- Seals the piston of a hand-pumped siphon on the downstroke, and slides easily on the way up.
- Datum: underside of the hub's flange, z = 0, down negative.
- Hub, from the top: flange 17 mm; shoulder 14.3 mm to z = −1.4; groove 12.2 mm to z = −3; bead 14.2 mm to z = −3.5, then tapering to 12.7 mm at z = −5.7.
- Barrel: smooth acrylic, bore 18 ± 0.2 mm. The seal enters through a 19 mm throat.
- Pressure: up to 1.2 bar from below. From above about 0.05 bar, when the upstroke or the running siphon sucks under the piston; no air may get past.
- Travel: 375 mm a stroke, wet; the hand should feel less than 15 N.
- It goes on without tools and must not be dragged off the hub.
- Beer, wine and cider up to 40 °C. Quantity: 50,000 a year.

The high pressure comes from below, so a cup with its lip pointing down lets the pressure do the sealing. Against the suction the lip has only its own squeeze: an 18.2 mm bore closes it by 0.3 mm a side, and at a modulus of about 5 MPa it takes 5 × 1.1 × 0.3 / 8.85² = 0.021 MPa, or 0.2 bar, to draw it off the wall, four times the 0.05 bar that arises. It is food-grade silicone of 70 Shore A, compression moulded.

The lip is 18.8 mm when free, so it touches even an 18.2 mm bore and still passes the 19 mm throat. It is 1.1 mm thick and ends in a 0.5 mm land. The heel is only 16.6 mm, so nothing else rubs. Drag is estimated at 7 N down and 3 N up, to be tested.

The top bore is 13.8 mm and stretches by 0.5 mm on the shoulder, which seals it to the hub. Below, an inner rib of 12.4 mm lies in the groove with 0.1 mm of play; the bead overlaps it by 0.9 mm a side at free size and carries it upward. The mould parts on the lip's end face and on this rib, away from both sealing bands.

The part in CadQuery (millimetres):

```python
"""Piston seal. Cup seal at its free size; only the lip touches the barrel, and it points down, so that the pumping stroke spreads it."""

import cadquery as cq

GROOVE_D = 12.2
GROOVE_W = 3
SHOULDER_D, SHOULDER_L = 14.3, 1.4  # the seal's seat under the flange; wider than the bead, so it moulds without a seam
KEEPER_PLAY = 0.1  # round the rib that keeps the seal in the groove
SEAL_D, SEAL_H = 16.6, 5.7  # free; stretched onto the hub it grows to the flange's size
LIP_D, LIP_T, LIP_LAND, SEAL_STRETCH = 18.8, 1.1, 0.5, 0.5  # free sizes, in silicone of 70 Shore A

bore, heel, rib = (SHOULDER_D - SEAL_STRETCH) / 2, SEAL_D / 2, GROOVE_D / 2 + KEEPER_PLAY
rib_top, rib_foot = -SHOULDER_L - KEEPER_PLAY, KEEPER_PLAY - GROOVE_W
seal = (
    cq.Workplane("XZ")
    .polyline([(bore, 0), (heel, 0), (heel, -GROOVE_W), (LIP_D / 2, LIP_LAND - SEAL_H), (LIP_D / 2, -SEAL_H),
               (LIP_D / 2 - LIP_T, -SEAL_H), (heel - LIP_T, rib_foot), (rib, rib_foot), (rib, rib_top), (bore, rib_top)])
    .close()
    .revolve(360, (0, 0, 0), (0, 1, 0))
)

result = seal
```
